- Drives one paddle of a robot's gripper. The same part, turned half round, drives the other: 120 a year.
- Datum: the pinion's axis, with the paddle shut; x positive as the paddle opens, z towards this part.
- Pinion: steel, module 1, 20 teeth, 20° pressure angle, 8 mm face.
- Travel: 107.5 mm. The teeth must stay in mesh at both ends.
- Guide: a groove 12.1 mm square in anodised aluminium, its centre at z 15.
- The paddle's arm is held by two M3 screws from the front, at x −46 and −30, z 15.
- Walls stand at x ±127 and may not be touched at either end of travel.
- Force: 70 N at the motor's limit, 35 N in normal use. No regular greasing.

Length first: 107.5 mm of travel plus a little mesh at both ends. From x −112 to 6 the rack is 118 mm long. Shut, it reaches 6 mm past the pinion's axis; open, 4.5 mm of it remains behind. Its ends come no nearer than 13 mm to the walls.

A 12 mm square bar fits the 12.1 mm groove with 0.1 mm of play, so the bar guides itself. I choose brass C360: it slides on anodised aluminium and against a steel pinion with little grease, and it cuts cleanly. At the motor's limit a tooth sees about 70 / (8 x 1 x 0.4) = 22 MPa, which brass takes easily.

The bar is sawn and the teeth are milled along its whole length with a module 1 rack cutter, 2.25 mm deep. Two M3 threads go right through at mid-height and leave 2.25 mm of metal above the tooth roots.

The model, in CadQuery:

```python
"""Rack. The left paddle's rack, with a gap between teeth at x = 0."""

import math
import cadquery as cq

MODULE = 1
PINION_TEETH = 20
PINION_R = MODULE * PINION_TEETH / 2
RACK, RACK_X, RACK_PLAY = 12, (-112, 6), 0.1
RACK_Z = PINION_R - MODULE + RACK / 2
TONGUE_SCREWS = (-46, -30)
PRESSURE = math.radians(20)

tip, root = PINION_R - MODULE, PINION_R + 1.25 * MODULE
gap = lambda z: math.pi * MODULE / 4 + 0.025 + (PINION_R - z) * math.tan(PRESSURE)

profile = [(RACK_X[0], tip + RACK), (RACK_X[0], tip)]
for k in range(math.ceil(RACK_X[0] / math.pi / MODULE), 2):
    x = k * math.pi * MODULE
    profile += [(x - gap(tip), tip), (x - gap(root), root), (x + gap(root), root), (x + gap(tip), tip)]
profile += [(RACK_X[1], tip), (RACK_X[1], tip + RACK)]

rack = (
    cq.Workplane("XZ", origin=(0, -RACK_PLAY / 2, 0))
    .polyline(profile)
    .close()
    .extrude(RACK)
)
holes = (
    cq.Workplane("XZ")
    .pushPoints([(x, RACK_Z) for x in TONGUE_SCREWS])
    .circle(3 / 2)
    .extrude(RACK + 1)
)

result = rack.cut(holes)
```
